Front half of a toy robot's backpack, which houses its electronics. In mm: robot's middle x = 0, waist axis y = 0, rearward +y, floor z = 0.

1. Torso pad: y 20.2, x ±7.2, z 55.2 to 61.8; 1.4 × 4 screws at x ±4.6, z 56.8; a 5.2 × 3.2 wire hole at x 0, z 58.
2. Lid seam: y 28.8, corners (x, z) (−11.6, 40.2), (11.6, 40.2), (11.6, 83), (4.8, 83), (4.8, 74.2), (−11.6, 74.2).
3. Cell on tape: 17.5 × 5.5 × 12.5 high, centred z 66.35, plus 0.8 to swell.
4. Circuit board: front face y 27.55; lid screws, 1.4 mm, at x ±8.2, z 50.1, reach y 23.35.
5. Seam openings: lamp neck 4.4 × 4.8 at x 8.2, top; socket 8.4 wide at x −3.6, floor, from y 28.05.
6. Rings, 2.05 bore: x ±14.4, z 68.4, y 23 to 24.
7. A waist arm sweeps to y 19.7.
8. 2.5 N rearward at x −15.5, z 95.
9. 200,000 yearly.

The stack fixes the depth: wall 1.05, cell and tape 5.5 and 0.8 to swell bring the board's face to y 27.55. Two posts end there, with pilot holes for the lid's screws, so the same screws hold lid and board. A thin rib ties each post to the side wall.

A soft pouch must not lie on screw heads. Small shelves just above the torso screws keep the cell off them.

The load at z 95 tries to tip the case back over the lower edge of the torso's pad, only 1.6 mm below the screws. 2.5 × 39.8 / 1.6 = 62 N, or 31 N for each screw. The load also stands 15.5 mm to one side, which shifts up to 2.5 × 15.5 / 9.2 = 4 N from the far screw to the near one: 35 N, and about 9.5 MPa where its head bears on the wall. Below the pad I keep the front flat at y 20.2, so the waist arm clears by 0.5 mm.

ABS moulds all this in one piece, and it takes cement where the rings sit on their 2 mm pegs. The openings lie on the seam and need no slides. Behind each ring's arm only the mould's rear half can reach the side, so there it narrows from x 11.75 at y 23 to 11.69 at the seam. If it widened to 11.81 instead, it would be a 0.06 mm undercut.

The part in CadQuery (millimetres):

```python
"""Backpack case."""

import math
import cadquery as cq

DRAFT = math.tan(math.radians(1))
LONG_SCREW_L = 6
PILOT = 1.1
SCREW_HOLE = 1.6
BOSS = 3.2
PACK_Y, PACK_SPLIT, PACK_WALL = (20.2, 33.2), 28.8, 1.05
PACK = [(-11.6, 40.2), (11.6, 40.2), (11.6, 83), (4.8, 83), (4.8, 74.2), (-11.6, 74.2)]
YOKE, YOKE_Y = [(8.4, 62.4), (10.2, 62.4), (11.3, 64.8), (9.9, 66.9), (8.4, 66.9)], 16.9
RING_AT = (14.4, 68.4)
RING_Y = (23, 24)
KNOB_D = 3.3
KNOB_ARM = 2.4
KNOB_Y = 21.3
RING_PEG = 2.0
CAP_NECK = (2.2, 2.4)
PACK_BUMP = (0.5, 25, (70.2, 72))
PACK_SCREW, LID_SCREW, WIRE_HOLE = (4.6, 56.8), (8.2, 50.1), (58, 5.2, 3.2)  # the hole's height above the floor, width and height
CELL = (17.5, 5.2, 12.5)
CELL_Z = 66.35
TAPE_T = 0.3
SWELL = 0.8
BOARD_T = 0.8
BOARD_Z = (41.4, 72.7)
USB_X, USB_WINDOW = -3.6, (8.4, 3.3)  # opening in the backpack's floor for a USB Micro-B socket


def inset(outline, by):
    """The polygon with every edge moved inward: one distance, or one for each edge."""
    edges = list(zip(outline, outline[1:] + outline[:1]))
    turn = math.copysign(1, sum(a[0] * b[1] - b[0] * a[1] for a, b in edges))
    lines = []
    for (a, b), d in zip(edges, by if isinstance(by, list) else [by] * len(edges)):
        nx, ny = turn * (a[1] - b[1]) / math.dist(a, b), turn * (b[0] - a[0]) / math.dist(a, b)
        lines.append((nx, ny, nx * a[0] + ny * a[1] + d))
    return [((c * e - b * f) / (a * e - b * d), (a * f - c * d) / (a * e - b * d)) for (a, b, c), (d, e, f) in zip(lines[-1:] + lines, lines)]


def oblong(a0, a1, b0, b1):
    return [(a0, b0), (a1, b0), (a1, b1), (a0, b1)]


def at_y(y, outline):
    return [(a, y, b) for a, b in outline]


def drafted(outline, *tiers):
    """An outline drawn out along y through tiers of (position, inset)."""
    rings = [at_y(y, inset(outline, d)) for y, d in tiers]
    sides = [[a[k - 1], a[k], b[k], b[k - 1]] for a, b in zip(rings, rings[1:]) for k in range(len(a))]
    faces = [cq.Face.makeFromWires(cq.Wire.makePolygon(p, close=True)) for p in [rings[0], *sides, rings[-1]]]
    return cq.Solid.makeSolid(cq.Shell.makeShell(faces))


def slab(x0, x1, y0, y1, z0, z1):
    return cq.Solid.makeBox(abs(x1 - x0), abs(y1 - y0), abs(z1 - z0), cq.Vector(min(x0, x1), min(y0, y1), min(z0, z1)))


def rod(start, end, d, draft=0.0):
    """A round pin or boss, d across at its start and growing by its draft toward its end."""
    start = cq.Vector(*start)
    way = cq.Vector(*end) - start
    if draft:
        return cq.Solid.makeCone(d / 2, d / 2 + draft * way.Length, way.Length, start, way)
    return cq.Solid.makeCylinder(d / 2, way.Length, start, way)


def wire_hole(y0, y1):
    """The way from the torso into the backpack, which passes a plug."""
    z, w, h = WIRE_HOLE
    return cq.Workplane("XZ", origin=(0, y1, z)).rect(w, h).extrude(y1 - y0).edges("|Y").fillet(1)


PACK_FLOOR = PACK_Y[0] + PACK_WALL
BOARD_Y = PACK_FLOOR + TAPE_T + CELL[1] + SWELL
BOARD_FACE = BOARD_Y + BOARD_T
LID_SEAT = BOARD_FACE + 1.0
TOWER_X = (PACK[2][0] + PACK[3][0]) / 2


def pack_half(less=0.0):
    """The case, less a wall."""
    end, bevel = PACK_Y[0] + less, 1.2 - less * 0.45
    return drafted(PACK, (PACK_SPLIT + less, less), (end + bevel, less + 0.1), (end, less + 0.1 + bevel))


def pack_seats():
    """Openings on the seam for the light cap and the charge socket"""
    (w, deep), (wide, high) = CAP_NECK, USB_WINDOW
    return [slab(TOWER_X - w - 0.05, TOWER_X + w + 0.05, PACK_SPLIT - deep - 0.05, PACK_SPLIT + deep + 0.05, PACK[2][1] - PACK_WALL - 0.3, 90),
            slab(USB_X - wide / 2, USB_X + wide / 2, BOARD_FACE - 0.3, BOARD_FACE - 0.3 + high, 30, BOARD_Z[0])]


(x, z), (bump, front, heights) = RING_AT, PACK_BUMP
case = cq.Workplane(obj=pack_half())
for way in (-1, 1):
    case = (
        case
        .union(drafted([(way * a, b) for a, b in YOKE], (YOKE_Y, 0.1), (PACK_Y[0] + 2, 0)))
        .union(rod((way * x, KNOB_Y, z), (way * x, RING_Y[0], z), KNOB_D))
        .union(slab(way * 10, way * x, KNOB_Y + 0.2, RING_Y[0], z - KNOB_ARM / 2, z + KNOB_ARM / 2))
        # narrows toward the seam, as only the mould's rear half reaches behind the arm
        .union(drafted(oblong(*sorted((way * 10, way * (PACK[1][0] + 0.15))), z - KNOB_ARM / 2, z + KNOB_ARM / 2),
                       (RING_Y[0], 0), (PACK_SPLIT, [-0.06, 0.06, -0.06, 0.06])))
        .union(rod((way * x, RING_Y[0], z), (way * x, RING_Y[1], z), RING_PEG))
        .union(drafted(oblong(*sorted((way * 10, way * (PACK[1][0] + bump))), *heights), (front, 0.3), (PACK_SPLIT, 0)))
    )

cavity = cq.Workplane(obj=pack_half(PACK_WALL))
shelf = CELL_Z - CELL[2] / 2 - 0.1  # keeps the cell off the screw heads
for way in (-1, 1):
    post = (way * LID_SCREW[0], LID_SCREW[1])
    cavity = (
        cavity
        .cut(drafted(oblong(*sorted((post[0], way * 12)), post[1] - 0.5, post[1] + 0.5), (BOARD_Y - 0.4, 0), (PACK_Y[0], -0.08)))
        .cut(rod((post[0], BOARD_Y, post[1]), (post[0], PACK_Y[0], post[1]), BOSS, DRAFT))
        .cut(drafted(oblong(*sorted(way * (PACK_SCREW[0] + a) for a in (-1.4, 2.4)), shelf - 1, shelf),
                     (PACK_Y[0], -0.05), (PACK_FLOOR + 2.5, 0)))
    )
case = case.cut(cavity)

for way in (-1, 1):
    case = (
        case
        .cut(rod((way * LID_SCREW[0], BOARD_Y, LID_SCREW[1]), (way * LID_SCREW[0], LID_SEAT - LONG_SCREW_L - 0.55, LID_SCREW[1]), PILOT))
        .cut(rod((way * PACK_SCREW[0], PACK_Y[0], PACK_SCREW[1]), (way * PACK_SCREW[0], PACK_FLOOR, PACK_SCREW[1]), SCREW_HOLE))
    )
case = case.cut(wire_hole(PACK_Y[0], PACK_FLOOR))
for seat in pack_seats():
    case = case.cut(seat)

result = case
```
